An ER16 collet is closed on cutters of up to 10 mm, and drawn out of its seat again, by this screwed cap on the nose of a spinning toolholder. Measured back from the open collet's front face, which lies flush with the cap's, the collet has a 30° a side cone rising to a head 17 mm across that ends at 4 mm, then a groove 2.7 mm wide and 13.8 mm across; the holder's M22 × 1.5 nose begins at 10.3 mm and its shoulder stands at 25.6 mm, and closing brings both 4.4 mm nearer while the collet slides 0.9 mm forward in the cap. A 25 mm spanner applies 54 N m, which puts 17 kN on the cone, the outside must stay within 32 mm diameter, unbalance may reach 1.2 g mm at 10,000 rpm in coolant, and 5,000 are made a year.

Pushing needs a hard cone and pulling needs a hook behind the collet's head. I cut both in one piece of 42CrMo4, turned from bar, hardened to 45 HRC, with the cone ground afterwards. The cone runs from 13.5 to 15.8 mm across, so 17 kN bears at about 315 MPa.

The hook is a lip 1.3 mm thick, bored 17.2 mm and 1.3 mm off centre. Its wide side reaches 1.2 mm behind the head (0.7 mm closed), and the other side lets the collet tilt in. It lies from 4.3 to 5.6 mm, clear of both groove walls whether the collet is open or closed, and 0.3 mm short of the nose at full closing.

The off-centre bore leaves about 3.5 g mm, so a shallow curved pocket in the front face removes as much on the heavy side.

The flats are only 7.7 mm long. Behind them a round 28 mm skirt keeps 3 mm of wall over the thread, where flats would leave 1.5 mm.

CAD program (build123d, mm):

```python
"""Nut."""

from math import radians, tan
from build123d import *

ROOT_R = 0.5
EDGE_BREAK = 0.3
COLLET_D = 17
COLLET_HEAD_L = 4
NOSE_M = 22
NUT_D, NUT_L, NUT_R = 28, 19, 2
FLATS, FLAT_COUNT, FLAT_L = 25, 6, 7.7
MOUTH_D, CONE_ANGLE = 13.5, 30
RECESS_D, RECESS_W = 17.4, 1.3  # room for the collet's head
LIP_D, LIP_OFFSET = 17.2, 1.3  # bore of the extractor lip
LIP_FRONT, LIP_BACK = 4.3, 5.6  # the lip stays clear in the groove of an open or a fully closed collet
LIP_ROOT_R, LIP_LEAD = 0.3, 0.3
BALANCE_R, BALANCE_W, BALANCE_DEPTH, BALANCE_ARC = 10.5, 2, 1.1, 120  # pocket that cancels the lip's unbalance
NUT_RELIEF_D, NUT_RELIEF_W = 22.4, 3
RECESS_Z = LIP_FRONT - RECESS_W
CONE_D = COLLET_D - 2 * (COLLET_HEAD_L - RECESS_Z) * tan(radians(CONE_ANGLE))
MOUTH_L = COLLET_HEAD_L - (COLLET_D - MOUTH_D) / 2 / tan(radians(CONE_ANGLE))
LIP_CUT = LIP_FRONT - LIP_ROOT_R


def half_section(*points):
    """A face to revolve about z, from (diameter, z) or (diameter, z, corner radius) points."""
    with BuildSketch(Plane.XZ) as section:
        Polygon(*[(d / 2, z) for d, z, *_ in points], align=None)
        for d, z, *radius in points:
            if radius:
                fillet(section.vertices().sort_by_distance((d / 2, z))[0], radius[0])
    return section.sketch


with BuildPart() as nut:
    # Skirt outside; inside the thread, its relief, the lip, the recess and the 30 degree seat
    revolve(half_section(
        (MOUTH_D, 0), (NUT_D - 2 * EDGE_BREAK, 0), (NUT_D, EDGE_BREAK), (NUT_D, NUT_L, NUT_R),
        (NOSE_M + 2 * EDGE_BREAK, NUT_L), (NOSE_M, NUT_L - EDGE_BREAK), (NOSE_M, LIP_BACK + NUT_RELIEF_W),
        (NUT_RELIEF_D, LIP_BACK + NUT_RELIEF_W), (NUT_RELIEF_D, LIP_BACK, ROOT_R),
        (MOUTH_D, LIP_BACK), (MOUTH_D, LIP_FRONT), (RECESS_D, LIP_FRONT, LIP_ROOT_R), (RECESS_D, RECESS_Z),
        (CONE_D, RECESS_Z), (MOUTH_D, MOUTH_L)), Axis.Z)

    # The lip's bore is off centre, with a lead-in: the crescent that it leaves hooks into the collet's groove
    with Locations((LIP_OFFSET, 0, LIP_BACK)):
        CounterSinkHole(LIP_D / 2, LIP_D / 2 + LIP_LEAD, LIP_BACK - LIP_CUT, 90)

    # Balance pocket in the front face, on the crescent's side
    with BuildSketch():
        with BuildLine():
            arc = CenterArc((0, 0), BALANCE_R, 180 - BALANCE_ARC / 2, BALANCE_ARC)
        SlotArc(arc, BALANCE_W)
    extrude(amount=BALANCE_DEPTH, mode=Mode.SUBTRACT)

    # Spanner flats, each running out at 45 degrees
    with BuildSketch(Plane.XZ):
        Polygon((FLATS / 2, 0), (FLATS, 0), (FLATS, FLAT_L + FLATS / 2), (FLATS / 2, FLAT_L), align=None)
    flat = extrude(amount=NUT_D / 2, both=True, mode=Mode.PRIVATE)
    with PolarLocations(0, FLAT_COUNT):
        add(flat, mode=Mode.SUBTRACT)

result = nut.part
```
